Please design the double-acting piston for a flat clamping cylinder at up to 9 bar. Heights are from the block's underside, in the upper position.

- Cylinder: 119 mm bore, flat roof at Z 32. A 25 mm hole with a seal leads the stem through it. Below the seal the hole is 25.8 mm wide, countersunk at 120° to 31.3 mm at the roof.
- Cover below: a round recess, 66 mm across at its floor at Z 4.2 and widening at 45° to 74 mm at its rim at Z 8.2.
- Travel: 16.5 mm, ending on roof and cover at up to 10 kN.
- Wedge on top: it rests on the stem's end at Z 54.3. Its pilot is 5 mm long: 16.3 mm across over the 2.5 mm next to its root, which has a 1 mm radius, and 15.97 mm over the rest. An M10 screw reaches 21 mm below the stem's end and is tightened to 62 N m from above, so the piston must be held from below.

No air may leak past the screw. Quantity: 500 a year.

The piston strikes a stop at each end, and steel would weigh nearly three times as much, so I turn it from 7075-T6 and hard anodise it.

The disc is 118.8 mm across and 6.5 mm thick at the rim, with a groove for a 2.62 mm quad ring. A 62 mm hub underneath dips into the cover's recess and thickens the middle to 11.3 mm without costing height. The hub is the lower stop, and a 70 mm pad, 0.4 mm proud, is the upper one; air can spread past both.

The disc bends about the stem's root, which has a 3 mm radius. The stress there is an estimated 130 MPa at 9 bar.

The M10 hole is blind, so it can't leak, and 15.5 mm of thread is engaged. The stem's mouth is opened to 16.6 mm and chamfered to clear the pilot's root. Two 5.1 mm holes in the hub take a face spanner.

The model, in FreeCAD:

```python
"""Piston. Its z = 0 is the hub's underside, which is at Z 20.7 of the block in the upper position."""

import FreeCAD as App
import Part
from FreeCAD import Vector
from math import radians, tan

BORE_D = 119
LIFT = 16.5
STEM_D = 25
COLLAR_H = 2.5
LEAD_IN = 0.4
WEDGE_Z = 51.8
PILOT_D = 16
PILOT_H = 5
PILOT_ROOT_D, HOOD_R = 16.3, 1  # the wedge's pilot at its root, and the radius there
HUB_D, HUB_H, RIM_T, PAD_D, AIR_GAP = 62, 4.4, 6.5, 70, 0.4  # hub and pad are its two stops
PISTON_D, STEM_NOSE = BORE_D - 0.2, (0.6, 1.5)
STEM_ROOT_R = 3  # the disc bends about it with 130 MPa at 9 bar
QUAD_GROOVE_D = 114.6
QUAD_GROOVE_W = 3.2
QUAD_GROOVE_Z = 6.3
STEM_PLAY = 0.08
STEM_MOUTH = (PILOT_ROOT_D + 0.3, COLLAR_H + 0.2)  # with its chamfer it clears the pilot's root
STEM_THREAD = (10, 23.5, 8.5, 26)  # thread, its depth, tap drill, its depth
SPANNER_X, SPANNER_HOLE = 22.5, (5.1, 4.5)  # a face spanner with 5 mm pins holds it against the central screw
SUMP_Z = 4.2

SIDES = (-1, 1)
PISTON_Z = SUMP_Z + LIFT
PISTON_H = WEDGE_Z + COLLAR_H - PISTON_Z


def lathe(*points):
    """Solid turned about the Z axis, from the (radius, z) points of its half section."""
    corners = [Vector(r, 0, z) for r, z in points]
    profile = Part.Face(Part.makePolygon(corners + corners[:1]))
    return profile.revolve(Vector(0, 0, 0), Vector(0, 0, 1), 360)


def drilling(*sizes, mouth=0.0, mouth_angle=90, point=140):
    """What a stepped hole takes away below z = 0: diameter, depth, diameter, depth, ..."""
    steps = list(zip(sizes[::2], sizes[1::2]))
    top = -mouth / tan(radians(mouth_angle / 2))
    points = [(0, 0), (sizes[0] / 2 + mouth, 0)] if mouth else [(0, 0)]
    for d, depth in steps:
        points += [(d / 2, top), (d / 2, -depth)]
        top = -depth
    return lathe(*points, (0, top - sizes[-2] / 2 * tan(radians(90 - point / 2))))


rim, stem, top = PISTON_D / 2, (STEM_D - STEM_PLAY) / 2, HUB_H + RIM_T
groove, pad = QUAD_GROOVE_Z, top + AIR_GAP
piston = lathe(
    (0, 0), (HUB_D / 2, 0), (HUB_D / 2 + HUB_H, HUB_H), (rim - LEAD_IN, HUB_H), (rim, HUB_H + LEAD_IN),
    (rim, groove), (QUAD_GROOVE_D / 2, groove), (QUAD_GROOVE_D / 2, groove + QUAD_GROOVE_W), (rim, groove + QUAD_GROOVE_W),
    (rim, top - LEAD_IN), (rim - LEAD_IN, top), (PAD_D / 2 + AIR_GAP, top), (PAD_D / 2, pad), (stem, pad),
    (stem, PISTON_H - STEM_NOSE[1]), (stem - STEM_NOSE[0], PISTON_H), (0, PISTON_H))
stem_root = [e for e in piston.Edges if isinstance(e.Curve, Part.Circle)
             and abs(e.Curve.Radius - stem) < 1e-4 and abs(e.Curve.Center.z - pad) < 1e-4]
piston = piston.makeFillet(STEM_ROOT_R, stem_root)

bore = drilling(*STEM_MOUTH, PILOT_D, PILOT_H + 0.5, *STEM_THREAD, mouth=HOOD_R)
piston = piston.cut(bore.translated(Vector(0, 0, PISTON_H)))

# the spanner's holes are drilled from below
spanner_hole = drilling(*SPANNER_HOLE, point=118).rotated(Vector(0, 0, 0), Vector(1, 0, 0), 180)
for s in SIDES:
    piston = piston.cut(spanner_hole.translated(Vector(s * SPANNER_X, 0, 0)))

result = piston
Part.show(result)
```
